Current leaves a lithium iron phosphate cell through this terminal, which passes through the lid. Heights are from the lid's top face, on the terminal's axis.

- On top, an aluminium busbar is laser welded at +5.4 mm. It needs a flat at least 16 mm across.
- Below, an aluminium plate, 42 x 56 x 1.5 mm, lies against the terminal's end at -5.2 mm and is welded there from beneath.
- A rubber seal, 14 mm bore and 17.6 mm outside, is pressed up against a shoulder at +1.3 mm.
- A plastic collar is moulded round the terminal up to +5.1 mm. It lies inside a metal ring of 22.4 mm bore and must leave 1 mm of plastic between the two.
- Gas and seal push the terminal up with 850 N at worst; the collar holds it down.
- 280 A continuous, 500 A for 30 s.
- Electrolyte wets the lower end, at the cathode's potential.
- Yearly need: 1,000,000.

Both neighbours that are welded to this pole are aluminium, and aluminium is stable at the cathode's potential. Aluminium 1050-H14 conducts well and is soft enough to cold head from wire, which suits a million stepped round pieces with no undercut.

The stem is 14 mm, to fit the seal. Its 154 mm² carries 1.8 A/mm² at 280 A and 3.2 at 500 A.

The flange, 20.4 mm across, runs from +1.3 to +3.5. It covers the seal with 1.4 mm to spare all round and leaves 1 mm of plastic to the metal ring.

Above it the pole steps in to 19 mm. The step lies under 1.6 mm of collar, which keeps the pole from lifting: 850 N on its 43 mm² is 20 MPa.

The rims at both ends are rounded by 0.3 mm. That leaves flats of 18.4 mm for the busbar and 13.4 mm for the plate.

CAD program (build123d, mm):

```python
"""Positive pole."""

from build123d import *

POLE_TOP = 5.4
LID = 2
PAD_H = 1
RECESS = 0.3  # coined under the lid; centres a flat ring, RING thick, that holds the seal up
RING = 2.5
RING_Z = PAD_H - LID + RECESS
GLAND = 2
FACE_D, EDGE_R = 19, 0.3
FLANGE_D, FLANGE_Z, FLANGE_TOP = 20.4, RING_Z + GLAND, 3.5
STEM_D = 14  # the plate below is lap welded to its flat end by a spiral of 120 mm2
TRAY = 1.2
TRAY_Z = -LID - 0.2
CUP_H = TRAY_Z - RING_Z + RING  # a plastic tray under the lid, TRAY thick, has a cup that seats on that flat ring
RIM_H = 0.5  # a rim under the cup; only this can touch the plate below, far from the weld
STEM_PROUD = 0.3  # beyond that rim, so that the plate seats on the stem for welding
LINK_Z = TRAY_Z - CUP_H - TRAY - RIM_H - STEM_PROUD

with BuildPart() as post:
    for d, end in ((FLANGE_D, FLANGE_TOP), (FACE_D, POLE_TOP), (STEM_D, LINK_Z)):
        with BuildSketch(Plane.XY.offset(FLANGE_Z)):
            Circle(d / 2)
        extrude(amount=end - FLANGE_Z)
    rims = post.edges().filter_by(GeomType.CIRCLE).sort_by(Axis.Z)
    fillet([rims[0], rims[-1]], EDGE_R)

result = post.part
```
